- Moves up and down in a robot's head, and ties the lifting nut to the tool shaft and two guide rods.
- Datum: tool shaft axis, underside.
- Shaft bearings: a 47 mm pair, 24 high, with a 0.5 shim, loaded from above; cap with a 1 mm spigot in the bore, and four M4 on a 58 mm circle at 45°.
- Ball nut at x 62: body 39 mm, flange against the underside, four M5 on a 50 mm circle at ±60° and ±120°.
- Rods: 16 mm, at x 62, y ±50, ends 4 mm above the underside, M8 thread in each; they need 0.2 mm of sideways adjustment.
- Room: cover walls at y ±73, upright at x 98.
- Lifts 400 N in service; about 6 kN at the shaft in a crash.
- 300 a year.

Shaft and nut must stay parallel over the whole stroke, so both bores are cut in one set-up in one plate. It is 30 mm of 6061, milled.

Thickness follows from the bearings: their seat is 25.5 deep, for 24 of bearing, the shim and the cap's spigot, which leaves a 4.5 mm floor. Shaft and nut bores keep 19 mm of metal between them.

The plan is a 36 mm radius nose that widens to 126 at the rods and ends at x 86, 12 mm short of the upright. In a crash, 6 kN at 62 mm is 372 N m at the nut's line. With all holes there taken off, about 54 mm of width remains, and 54 × 30² / 6 gives 46 MPa.

Rod seats are 16.4 mm, so each rod can shift before its M8 is tightened from above.

The part in CadQuery (millimetres):

```python
"""Carriage."""

from math import acos, atan2, cos, degrees, hypot, radians, sin, tan
import cadquery as cq

LEAD = 0.5  # lead-in chamfer
SHIM_T = 0.5
PITCH = {3: 0.5, 4: 0.7, 5: 0.8, 6: 1, 8: 1.25, 10: 1.5, 12: 1.75, 36: 1.5}  # coarse, but for M36x1.5
TAP_DRILL = {3: 2.5, 4: 3.3, 5: 4.2, 6: 5, 8: 6.8, 10: 8.5, 12: 10.2, 36: 34.5}
CLEARANCE = {3: 3.4, 4: 4.5, 5: 5.5, 6: 6.6, 8: 9, 10: 11, 16: 18}
COUNTERBORE = {5: 9.5, 6: 11, 8: 15, 10: 17.5}
DRILL_POINT = 140
ROD_D = 16
ROD_X = 62
ROD_Y = 50
FRAME_W = 126
FRAME_X0 = 46
SHAFT_BEARING = (25, 47, 12)
BALL_NUT = (39, 45)
BALL_NUT_CIRCLE = 50
CARRIAGE_T, CARRIAGE_R, CARRIAGE_BACK, ROD_SEAT, ROD_PLAY = 30, 36, 86, 4, 0.4  # the rods float in their seats, and are tightened at the bottom of the stroke
SHAFT_CAP = (70, 58, 45)
CAP_SPIGOT = 1


def polar(r, angle):
    return r * cos(radians(angle)), r * sin(radians(angle))


def circle(d, count, start=0):
    return [polar(d / 2, start + 360 * k / count) for k in range(count)]


def pair(x, y):
    return [(x, -y), (x, y)]


SHAFT_SEAT = 2 * SHAFT_BEARING[2] + SHIM_T + CAP_SPIGOT

ROD_POINTS = pair(ROD_X, ROD_Y)
BALL_NUT_POINTS = [polar(BALL_NUT_CIRCLE / 2, a) for a in (60, 120, 240, 300)]


def cut_turned(body, profile, points):
    """Cut a turned (r, z) profile out of the body at each of points."""
    bit = cq.Workplane("XZ").polyline(profile).close().revolve(360, (0, 0, 0), (0, 1, 0))
    for x, y in points:
        body = body.cut(bit.translate((x, y, 0)))
    return body


def seat(body, points, d, mouth, floor):
    """A bore with a lead-in at its mouth."""
    way = 1 if floor > mouth else -1
    profile = [(0, mouth), (d / 2 + LEAD, mouth), (d / 2, mouth + way * LEAD), (d / 2, floor), (0, floor)]
    return cut_turned(body, profile, points)


def tapped(body, size, points, mouth, way, depth):
    """Blind tapped holes; way is 1 for holes that run up from their mouths, -1 for down."""
    r, d = size / 2, TAP_DRILL[size]
    deep = depth + 3 * PITCH[size]
    tip = deep + d / 2 / tan(radians(DRILL_POINT / 2))
    profile = [(0, 0), (r, 0), (r, depth), (d / 2, depth), (d / 2, deep), (0, tip)]
    return cut_turned(body, [(u, mouth + way * v) for u, v in profile], points)


# A plate with a round nose, whose flanks run to the frame's width
flank = (FRAME_X0, FRAME_W / 2)
a = degrees(atan2(flank[1], flank[0]) + acos(CARRIAGE_R / hypot(*flank)))
touch = polar(CARRIAGE_R, a)

part = (
    cq.Workplane("XY")
    .moveTo(*touch)
    .threePointArc((-CARRIAGE_R, 0), (touch[0], -touch[1]))
    .lineTo(FRAME_X0, -FRAME_W / 2)
    .lineTo(CARRIAGE_BACK, -FRAME_W / 2)
    .lineTo(CARRIAGE_BACK, FRAME_W / 2)
    .lineTo(FRAME_X0, FRAME_W / 2)
    .close()
    .extrude(CARRIAGE_T)
    .edges("|Z")
    .filter(lambda e: e.Center().x > FRAME_X0 - 1)
    .fillet(6)
)

# Shaft bearings, ball nut and rods
part = seat(part, [(0, 0)], SHAFT_BEARING[1], CARRIAGE_T, CARRIAGE_T - SHAFT_SEAT)
part = part.cut(cq.Workplane("XY").circle((SHAFT_BEARING[1] - 5) / 2).extrude(CARRIAGE_T))
part = seat(part, [(ROD_X, 0)], BALL_NUT[0], 0, CARRIAGE_T)
part = seat(part, ROD_POINTS, ROD_D + ROD_PLAY, 0, ROD_SEAT)

# Screw holes
part = (
    part.faces(">Z")
    .workplane(origin=(0, 0, CARRIAGE_T))
    .pushPoints(ROD_POINTS)
    .cboreHole(CLEARANCE[8], COUNTERBORE[8], 9)
)
part = tapped(part, 5, [(ROD_X + x, y) for x, y in BALL_NUT_POINTS], 0, 1, 13)
part = tapped(part, 4, circle(SHAFT_CAP[1], 4, SHAFT_CAP[2]), CARRIAGE_T, -1, 10)

result = part
```
